- Rear support of a wheelbarrow: holds it up on two feet when parked and ties the two frame rails together.
- All positions in mm: x from the mid-plane, y back from the axle, z from the ground.
- Rails: 31.75 diameter tubes, centres at x ±152, z 318, straight from y -50 to 780. It may join them from inside near y 132 and from below near y 758, where small gusset plates are welded astride it.
- Feet: ground contact near y 660, at least 600 apart. A wear pad, 6.35 thick, is welded under the tube just ahead of each lowest point.
- Keep within x ±380, the tray's width, and outside x ±75 beside the tyre, which reaches y 200.
- Parked load: 720 N up at each foot.
- Stands in urine and mud, so the inside needs protection too.
- Yearly need: 4,000.

Two legs and their cross tie can be one tube, which saves two joints in the wettest part of the frame. It runs down from each rail, back and outwards to a heel, up again, and across under both rails: six bends, all at 95 mm.

Each foot stands 197 mm in plan from the rear crossing. If the rear limb worked alone, 720 N would give 142 N·m there. Tube of 26.9 x 1.6 mm, 760 mm³, then sees 187 MPa, so S235 is enough.

The front ends are coped 8 mm deep to the rails' inner sides and stop level with the rails' tops, so the seam can run all round.

Hot-dip galvanising coats the bore. Three vents a side let air out and zinc through, and an 8 mm drain opens at the lowest point of each heel. The two vents in the cross tube point slightly downwards, which lets the drill pass under the legs.

The part in CadQuery (millimetres):

```python
"""Leg bow."""

import cadquery as cq

RAIL_D, TUBE_WALL, BEND_R = 31.75, 1.6, 95
RAIL_X = 152
RAIL_Z = 318
LEG_D, LEG_COPE = 26.9, 8  # each leg's top is coped this deep to the side of its rail
LEG_X, LEG_Y, LEG_TOP, SHIN_Z = RAIL_X - (RAIL_D + LEG_D) / 2 + LEG_COPE, 132, 334, 199  # the leg ends level with the rail's top, so that its seam runs all round the cope
HEEL, HIP = cq.Vector(376, 805, -28), cq.Vector(198, 758, RAIL_Z - (RAIL_D + LEG_D) / 2 + 0.4)  # the rails cross just past the start of the hip bends
LEG = [cq.Vector(LEG_X, LEG_Y, LEG_TOP), cq.Vector(LEG_X, LEG_Y, SHIN_Z), HEEL, HIP]
BOW = LEG + [cq.Vector(-corner.x, corner.y, corner.z) for corner in reversed(LEG)]
LEG_VENTS = [(60, (0, -1, 0), 5), (908, (-0.4, -0.9, -0.3), 8), (1156, (0, -1, -0.2), 6)]  # those in the cross tube point a little down, so that the drill passes under the legs
LEG_DRAIN = (727, (0, 0, -1), 8)
LEG_HOLES = [*LEG_VENTS, LEG_DRAIN]


def across(point, side):
    return cq.Vector(side * point.x, point.y, point.z)


def centre_line(corners):
    return cq.Wire.makePolygon(corners).fillet(BEND_R)


def tube_plane(line, distance, way, side):
    """A plane on the tube's centre line, with x along the tube and z out through its wall."""
    t = distance / line.Length()
    at, along, way = line.positionAt(t), line.tangentAt(t), cq.Vector(*way)
    return cq.Plane(
        origin=across(at, side),
        xDir=across(along, side),
        normal=across(way - along * way.dot(along), side),
    )


path = centre_line(BOW)
bow = (
    cq.Workplane("XY", origin=LEG[0].toTuple())
    .circle(LEG_D / 2)
    .circle(LEG_D / 2 - TUBE_WALL)
    .sweep(path, transition="transformed")
)

for side in (1, -1):
    for distance, way, d in LEG_HOLES:
        drill = cq.Workplane(tube_plane(path, distance, way, side)).circle(d / 2).extrude(LEG_D)
        bow = bow.cut(drill)

copes = (
    cq.Workplane("XZ", origin=(0, LEG_Y, 0))
    .pushPoints([(-RAIL_X, RAIL_Z), (RAIL_X, RAIL_Z)])
    .circle(RAIL_D / 2)
    .extrude(LEG_D, both=True)
)
bow = bow.cut(copes)

result = bow
```
